A satellite counts dust grains by listening to their impacts. The part closes the counter's case and is also the target that the grains hit.

- The case is 190 × 325 mm outside, with corner radii of 6 mm and walls of 3 mm.
- Its four corner posts have M4 threads, 12 mm deep, at ±86 and ±153.5 mm from the case's middle.
- Two piezoelectric pickups, 20 mm across and 6 mm high, are bonded to the inner face on the long centre line, 100 mm either side of the middle. Each must hear a hit anywhere on the target.
- There is 35 mm of free height over the electronics.
- The outer face looks into open space, in sun and shadow.
- People handle it during assembly.
- Two a year.

The target should ring as one piece, so it is a single flat plate without ribs, pockets or openings. A hit anywhere then travels through unbroken metal to both pickups, and the flat inner face gives them a full bond.

It is aluminium 5052-H32, 3 thick, about 0.5 kg. The plate matches the case's outline, 190 × 325 with corners of 6, so the whole outer face counts as target and no edge stands proud.

Only the four corner screws hold it down. Their holes are 4.5, which gives M4 screws a little play against the posts.

With a flat outline and four holes, laser cutting makes the whole part. The router then breaks its edges, since hands meet them. White paint keeps it cooler in the sun.

CAD program (CadQuery, mm):

```python
"""Case lid. The dust counter's impact plate: each grain that strikes it rings it."""

import cadquery as cq

CLEAR = {3: 3.4, 4: 4.5, 5: 5.5, 6: 6.6, 8: 9, 10: 11}
CASE_W = 190
CASE_L = 325
CASE_POST = 9
LID_T = 3
LID_HOLES = [(x * (CASE_W / 2 - CASE_POST), y * (CASE_L / 2 - CASE_POST)) for x in (-1, 1) for y in (-1, 1)]


across = CASE_W
along = CASE_L
r = 6
t = LID_T
holes = LID_HOLES
d = CLEAR[4]

result = (
    cq.Workplane("XY")
    .rect(across, along)
    .extrude(t)
    .edges("|Z")
    .fillet(r)
    .faces(">Z")
    .workplane(origin=(0, 0, t))
    .pushPoints(holes)
    .hole(d)
)
```
